We hang two sensors under the cross tubes of a spraying drone's landing gear, and need the piece that goes over the tube and holds each one on. Two are used per sensor, four per aircraft, 80,000 a year.

Take the tube's axis as datum. The tube is 16 mm in diameter. The sensor's saddle fits its lower half and ends in a flat face 1 mm below the axis, 36 mm across the tube and 11 mm along it. That face has two M3 threads, 10 mm deep, 13 mm either side of the axis.

The heavier sensor weighs 320 g. Allow ten times its weight on landing, about 16 N per piece. The sensor must not slide or turn on the tube. Expect crop spray, dust and daily rinsing.

The piece has to press the tube into the saddle, so it must touch the tube before it touches the sensor. I make it a half ring with two ears, whose faces stop 1 mm short of the tube's axis. With the saddle's own 1 mm, a 2 mm gap stays open for the screws to pull on.

Glass-filled nylon, injection moulded, suits 80,000 a year, does not rust and is stiff enough to keep its grip. The ring is 2.5 mm thick and the ears 3 mm. An M3 x 10 screw passes ear and gap and still has 5 mm of thread.

In plan it matches the saddle, 36 x 11 mm with round ends. The holes start at 3.8 mm and widen with the draft. Round each screw head a 7 mm relief just shaves the ring's flank, which leaves the 5.5 mm head some play.

The model, in build123d:

```python
"""Bar strap. The tube's axis is x. The strap is drawn upside down, its crown toward -z; it is turned over to go on top of the tube."""

from math import radians, tan
from build123d import *

DRAFT = 1  # degrees, on moulded and die-cast walls
WALL = 2.5  # of loaded mouldings
BAR_D = 16
BAR_STRAP_Y = 13
ADD, CUT, KEEP = Mode.ADD, Mode.SUBTRACT, Mode.INTERSECT


def lean(length, angle=DRAFT):
    return abs(length) * tan(radians(angle))


def outline(points):
    """A polygon; a third number rounds that corner."""
    with BuildSketch(mode=Mode.PRIVATE) as s:
        Polygon(*[p[:2] for p in points], align=None)
        for p in points:
            if len(p) > 2:
                fillet(s.vertices().sort_by_distance((p[0], p[1], 0))[0], p[2])
    return s.sketch


def corners(x0, x1, y0, y1, r=0):
    return [(x, y, r) if r else (x, y) for x, y in ((x0, y0), (x1, y0), (x1, y1), (x0, y1))]


def rect(x0, x1, y0, y1, r=0):
    return outline(corners(x0, x1, y0, y1, r))


def pad(length, width, r=0, x=0, y=0):
    return rect(x - length / 2, x + length / 2, y - width / 2, y + width / 2, r)


def slot(length, width, x=0, y=0, angle=0):
    with BuildSketch(mode=Mode.PRIVATE) as s:
        with Locations((x, y)):
            SlotOverall(length, width, rotation=angle)
    return s.sketch


def prism(sketch, z0, z1, slope=0, on=Plane.XY, mode=ADD):
    """Extrudes a sketch from z0 to z1, its walls leaning in by slope."""
    solid = Solid.extrude(Pos(Z=z0) * sketch.face(), (0, 0, z1 - z0))
    if slope:
        walls = [f for f in solid.faces() if abs(f.normal_at().Z) < 0.5]
        solid = solid.draft(walls, Plane((0, 0, z0), z_dir=(0, 0, z1 - z0)), slope)
    add(on * solid, mode=mode)


def turned(profile, at=(0, 0), on=Plane.XY, mode=ADD):
    """Revolves a profile of (radius, z) about the upright through at."""
    add(on * (Pos(*at) * Solid.revolve(Plane.XZ * outline(profile).face(), 360, Axis.Z)), mode=mode)


def post(d, z0, z1, at=(0, 0), slope=0, on=Plane.XY, mode=ADD):
    turned([(0, z0), (d / 2, z0), (d / 2 - lean(z1 - z0, slope), z1), (0, z1)], at, on, mode)


def bore(d, z0, z1, at=(0, 0), slope=0, on=Plane.XY):
    post(d, z0, z1, at, slope, on, CUT)


d = BAR_D
ears = BAR_STRAP_Y

with BuildPart() as p:
    post(d + 2 * WALL, -6, 6, on=Plane.YZ)
    prism(pad(12, 2 * ears + 12), -1, -4)
    prism(slot(2 * ears + 10, 11, angle=90), -1, -d, DRAFT, mode=KEEP)
    bore(d, -6, 6, on=Plane.YZ)
    for y in (-ears, ears):
        bore(3.8, -1, -4, (0, y), -DRAFT)
        bore(7, -4, -20, (0, y), -DRAFT)

result = p.part
```
